- A vacuum valve's gate carriage runs up and down between two upright rails. One roller on each side keeps it central.
- Each roller turns on a fixed, hard-coated 3.96 mm pin that stands out of the carriage's front face. An E-clip on the pin, its near side 6.2 mm from that face, keeps the roller on.
- The rail is 304L stainless. Its running face is 4.95 mm from the pin's axis. Measured forward from the carriage face, the rail starts at 1.0 mm and ends at 7.8 mm.
- Leave 0.2 to 0.3 mm between roller and rail, so that the carriage cannot bind.
- The case's front wall is 12.3 mm from the carriage face.
- Side load: 1,060 N on one roller, if the gate jams near the top of its travel (1,240 N in a drive link that leans 59°).
- Travel is 115 mm each way, for 40,000 cycles between services.
- Ultra-high vacuum, baked at 200 °C; grease and zinc are forbidden.
- 600 are needed a year.

A plain bronze roller needs no grease and has no small parts to shed. Aluminium bronze contains no zinc, stands the bake, and does not gall on stainless rails as a stainless roller could. It is turned complete from bar.

The outside is 9.4 mm. With the pin 4.95 mm from the rail, that leaves a gap of 0.25 mm. The 4 mm bore gives 0.04 mm of running play on the pin and leaves a 2.7 mm wall.

At 6 mm long, the roller has 0.2 mm of end play between carriage and clip. It bears on about 4.8 mm of the rail and stops short of the rail's front edge. In a jam the bore sees 1,060 N over 6 × 4 mm, or 44 MPa, which is modest for this bronze. The rim is harder pressed, as it meets the rail along a 4.8 mm line: by Hertz's formula the peak there is about 1,100 MPa. Annealed 304L starts to yield under such a line at roughly 350 MPa and this bronze at roughly 450 MPa, so a jam leaves a mark in the rail and can leave a flat on the roller. At a flow pressure of about 600 MPa in either metal, the mark or flat is 1,060 / (4.8 × 600) = 0.37 mm wide and, under a 4.7 mm radius, 0.37² / (8 × 4.7) = 0.004 mm deep, which the roller still rolls over.

The outer rim has a 0.3 mm chamfer at the front end, so no sharp corner runs on the rail.

The part in OpenSCAD (millimetres):

```openscad
// Guide roller. z = 0 is the end next to the carriage; z points forward, so the top is the front end.

$fn = 96;

AXLE_D = 4;
WHEEL_D = 9.4;
ROLLER_W = 6;
CHAMFER = 0.3;
eps = 0.01;

module disc(d, z0, z1) {
    translate([0, 0, z0])
        cylinder(d = d, h = z1 - z0);
}

module roller() {
    difference() {
        union() {
            disc(WHEEL_D, 0, ROLLER_W - CHAMFER);
            // chamfered top rim
            translate([0, 0, ROLLER_W - CHAMFER])
                cylinder(d1 = WHEEL_D, d2 = WHEEL_D - 2 * CHAMFER, h = CHAMFER);
        }
        disc(AXLE_D, -eps, ROLLER_W + eps);
    }
}

roller();
```
